A switch box of about 1 kg stands above a valve actuator and needs a carrier between two upright foot plates, whose inner faces are 38 mm either side of the box's shaft and have M5 holes 24 apart, 22 below the box. The box has four M6 threads on Ø50 at 45°, and its shaft has a Ø16 collar that reaches 2 mm below the underside. Under it a Ø61 pointer turns, its top 12.5 below the box, and must stay visible. Boxes with screws up to 9 mm farther out toward the feet should fit as well. The plant is hosed down; 500 a year.

A light box on two uprights needs no more than a bent strip. It is 2 mm sheet in 304, so washing does no harm and no paint is needed. Laser cutting and two bends need no special tool at 500 a year.

The legs' outer faces are 76 apart and lie against the foot plates. Inside, 5.5 mm stays free beside the pointer, and the strip is open at front and back, so the pointer can be seen. The legs are 30 tall, which leaves 8 mm below the bolts' centres.

The four box holes are slots that run 9 mm outward, for the wider boxes. A Ø22 eye leaves 3 mm round the shaft's collar. At 46 wide the strip keeps 2 mm of edge outside the slots, enough for this load. Two further clearance holes for M6 lie on the same Ø50 circle.

The model, in OpenSCAD:

```openscad
// Bridge. Its top face lies on z = 0.

$fn = 96;

SHEET = 2;
BRIDGE_W = 46;
BRIDGE_HALF_L = 38;
BRIDGE_H = 42;
BRIDGE_LEG = 30;
BRIDGE_BOLT_Z = 20;
BRIDGE_BOLT_Y = 24;
BRIDGE_M = 5;
BRIDGE_EYE = 22;
BRIDGE_TOP_SLOT = 9;
SHEET_CORNER = 2;
F05_PCD = 50;  // ISO 5211 F05
F05_M = 6;
CLEARANCE = [[3, 3.4], [4, 4.5], [5, 5.5], [6, 6.6], [8, 9], [10, 11], [16, 17.5]];
eps = 0.01;

function polar(r, angle) = [r * cos(angle), r * sin(angle)];

function on_circle(pcd, count, start) =
    [for (k = [0 : count - 1]) polar(pcd / 2, start + k * 360 / count)];

F05_HOLES = on_circle(F05_PCD, 4, 45);
SPARE_HOLES = on_circle(F05_PCD, 2, 0);

// A round boss or hole between two heights.
module disc(d, z0, z1) {
    translate([0, 0, min(z0, z1)])
        cylinder(h = abs(z1 - z0), d = d);
}

// A rectangle from the origin with its corner there rounded.
module heel(width, height, r) {
    hull() {
        translate([r, r]) circle(r);
        translate([r, 0]) square([width - r, height]);
        translate([0, r]) square([width, height - r]);
    }
}

// A bent angle with its heel at the origin, one leg along +x and one upright.
module angle_section(toe, height, t) {
    difference() {
        heel(toe, height, 2 * t);
        translate([t, t]) heel(toe, height, t);
    }
}

module bent_sheet() {
    rotate([90, 0, 0])
        linear_extrude(BRIDGE_W + 2, center = true)
            for (side = [0, 1])
                mirror([side, 0])
                    translate([-BRIDGE_HALF_L, 0])
                        mirror([0, 1])
                            angle_section(BRIDGE_HALF_L, BRIDGE_LEG, SHEET);
}

// The bridge seen along x, with the lower corners of its legs rounded.
module side_outline() {
    hull() {
        for (y = [-1, 1])
            translate([y * (BRIDGE_W / 2 - SHEET_CORNER), SHEET_CORNER - BRIDGE_LEG])
                circle(SHEET_CORNER);
        translate([-BRIDGE_W / 2, -SHEET])
            square([BRIDGE_W, SHEET + 1]);
    }
}

module top_holes() {
    d = lookup(F05_M, CLEARANCE);
    // the bridge takes other boxes too
    for (hole = F05_HOLES)
        hull()
            for (shift = [0, BRIDGE_TOP_SLOT])
                translate(hole + [sign(hole[0]) * shift, 0])
                    circle(d = d);
    for (hole = SPARE_HOLES)
        translate(hole) circle(d = d);
}

difference() {
    intersection() {
        bent_sheet();
        rotate([90, 0, 90])
            linear_extrude(2 * BRIDGE_HALF_L + 2, center = true)
                side_outline();
    }
    disc(BRIDGE_EYE, -SHEET - eps, eps);
    translate([0, 0, -SHEET - eps])
        linear_extrude(SHEET + 2 * eps)
            top_holes();
    for (y = [-1, 1])
        translate([0, y * BRIDGE_BOLT_Y / 2, BRIDGE_BOLT_Z - BRIDGE_H])
            rotate([0, 90, 0])
                disc(lookup(BRIDGE_M, CLEARANCE), -BRIDGE_HALF_L - eps, BRIDGE_HALF_L + eps);
}
```
